- One of two rear wheels that carry the tail of a 4 t forklift jack and let a fitter roll it across a yard.
- Number needed: 3,000 a year.
- Axle: fixed steel journal, 19.85 mm across, its centre 38 mm above the floor.
- Along the axle, from the jack's middle plane: a shoulder at 43.8 mm on the inside, a loose washer at 82.5 mm on the outside. The arm's side plate ends at 42 mm.
- Load: 5.2 kN per wheel when the jack's overload valve opens, while the wheel rolls slowly over a short distance.
- Rough concrete, water and grit; greased now and then.

The axle height fixes the diameter at 76 mm. Load and speed are low, so the wheel runs directly on the journal with no separate bearing. A 20 mm bore through a 38 mm hub bears 5,200 / (19.85 × 38) = 7 MPa, which greased cast iron stands at this speed. The hub leaves 0.7 mm of end play between shoulder and washer.

I cast it in iron. The tread is 31 mm wide, and it falls by 0.5 mm in radius from the middle to each face. That is draft for a mould parted at the middle plane. On flat, hard concrete the wheel therefore bears on a narrow band at the middle; the rest of the width helps only where the wheel sinks in or the ridge has worn. A 6 mm recess in each face saves iron and leaves a 19 mm web between hub and rim. Its walls slope and its corners are rounded so that the pattern draws. After casting, the bore and the hub's ends are machined; the rest stays as cast and is painted black.

The model, in OpenSCAD:

```openscad
/* Wheel, drawn about its own centre, z along the axle. In the jack that centre lies about 63 mm from the jack's middle plane. */

$fn = 96;

WHEEL_D = 76;
WHEEL_W = 31;
WHEEL_BORE = 20;
HUB_D = 32;
HUB_L = 38;

eps = 0.01;

function unit(v) = v / norm(v);

// Arc of radius r that rounds corner b between its neighbours a and c.
function fillet(a, b, c, r, steps = 16) =
    let (
        u = unit(a - b),
        v = unit(c - b),
        w = unit(u + v),
        half = acos(u * v) / 2,
        centre = b + w * r / sin(half),
        middle = atan2(-w[1], -w[0]),
        sweep = (cross(u, v) < 0 ? 1 : -1) * (90 - half)
    )
    [for (i = [0 : steps])
        let (angle = middle + sweep * (2 * i / steps - 1))
        centre + r * [cos(angle), sin(angle)]];

// Half section through (diameter, z, fillet radius) points, to revolve about z.
module half_section(steps) {
    n = len(steps);
    p = [for (s = steps) [s[0] / 2, s[1]]];
    polygon([for (i = [0 : n - 1])
        each steps[i][2] > 0
            ? fillet(p[(i + n - 1) % n], p[i], p[(i + 1) % n], steps[i][2])
            : [p[i]]]);
}

module make_wheel_casting(stock = 0) {
    rim = WHEEL_W / 2;
    hub = HUB_L / 2 + stock;
    web = WHEEL_W / 2 - 6;
    steps = [
        [0, 0, 0],
        [WHEEL_D, 0, 0],
        [WHEEL_D - 1, rim, 2],
        [WHEEL_D - 11, rim, 2],
        [WHEEL_D - 13, web, 3],
        [HUB_D + 2, web, 3],
        [HUB_D, hub, 0],
        [0, hub, 0]
    ];
    rotate_extrude() {
        half_section(steps);
        mirror([0, 1, 0]) half_section(steps);
    }
}

module wheel() {
    difference() {
        make_wheel_casting();
        cylinder(d = WHEEL_BORE, h = HUB_L + 2 * eps, center = true);
    }
}

wheel();
```
